Behind the front motors of a paper quadcopter runs a second cross member. It carries the body between the motors and closes the rear of both motor pockets. It is also the first piece on the table: every plate that crosses it is lowered onto it.

Positions are from the centre line, heights from the floor. Body plates come down at 4.3 and 18 mm each side, with plain 1.0 mm slots. Further plates come down at 52.5 and 61.7 mm, with slots that grip. All are 1 mm thick, start 13 mm up, and have slots that open downward and end 22 mm up.

The motor cans, 8.5 mm across and 12 to 32 mm up, stand 57.1 mm out and press on the front face. Each pulls up with 0.33 N at full throttle. Motor wires cross underneath, up to 10 mm above the floor. Dry indoor use, 3,000 a year.

Since every neighbour arrives from above, all eight slots open upward and stop at 22 mm. The piece is a plain strip of 1 mm card, laser-cut, standing on edge from 13 to 30.5 mm. That clears the wires and backs most of the can's length.

The slots leave 9 mm of card. If this strip carried a motor's thrust alone, the moment at the outer body plate would be 0.33 N x 39 mm = 13 N mm, and the stress 13/(9²/6) = 1 MPa. That is little for board, so no doubling is needed.

The four body slots narrow to 0.85 mm over their last 1.5 mm and pinch plates that cannot grip for themselves. The outer four stay 1.0 mm wide, because gripping on both sides would only make the push harder. Each mouth has a 0.4 mm lead-in. The ends run 4.3 mm past the last slot's middle, so that the card there does not tear out.

CAD program (CadQuery, mm):

```python
"""Inner front strip, drawn lying flat: x runs from the centre line, y is the height above the floor."""

import cadquery as cq

T = 1.0  # board, green on both faces
SLOT = T  # guides the board without drag
THROAT, THROAT_L, THROAT_RAMP = 0.85, 1.5, 0.5  # in one plate of each crossing the slot's end pinches the other by 0.15
LEAD_IN = 0.4  # chamfer at each slot's mouth
CORNER = 2.5
MOTOR_D = 8.5
POCKET_PINCH = 0.3  # on the can, between side strip and pocket plate, which bow round it: more than slots and board can stray
POCKET_X = MOTOR_D - POCKET_PINCH + T
SIDE_X = 52.5
FRONT_POCKET_X = SIDE_X + POCKET_X
FRAME_LOW = 13
LAP = 22  # height at which crossing slots stop on each other
INNER_TOP = 30.5
OVERHANG = 4.3  # of pocket plates and inner strips
INNER_X, OUTER_X = 4.3, 18
WALL_XS = (-OUTER_X, -INNER_X, INNER_X, OUTER_X)


def slot(x, y, length, grips=True):
    """A slot that stops at x, y and opens upwards, with a lead-in at its mouth and, if it grips, a throat at its end."""
    end = [(0, THROAT / 2), (THROAT_L, THROAT / 2), (THROAT_L + THROAT_RAMP, SLOT / 2)] if grips else [(0, SLOT / 2)]
    side = [*end, (length - LEAD_IN, SLOT / 2), (length, SLOT / 2 + LEAD_IN), (length + 1, SLOT / 2 + LEAD_IN)]
    points = [(x + v, y + u) for u, v in side] + [(x - v, y + u) for u, v in side[::-1]]
    return cq.Workplane("XY").polyline(points).close().extrude(T / 2, both=True)


end = FRONT_POCKET_X + OVERHANG
result = (
    cq.Workplane("XY")
    .center(0, (FRAME_LOW + INNER_TOP) / 2)
    .rect(2 * end, INNER_TOP - FRAME_LOW)
    .extrude(T / 2, both=True)
    .edges("|Z")
    .fillet(CORNER)
)
for x in (INNER_X, OUTER_X, SIDE_X, FRONT_POCKET_X):
    for slot_x in (-x, x):
        result = result.cut(slot(slot_x, LAP, INNER_TOP - LAP, grips=slot_x in WALL_XS))
```
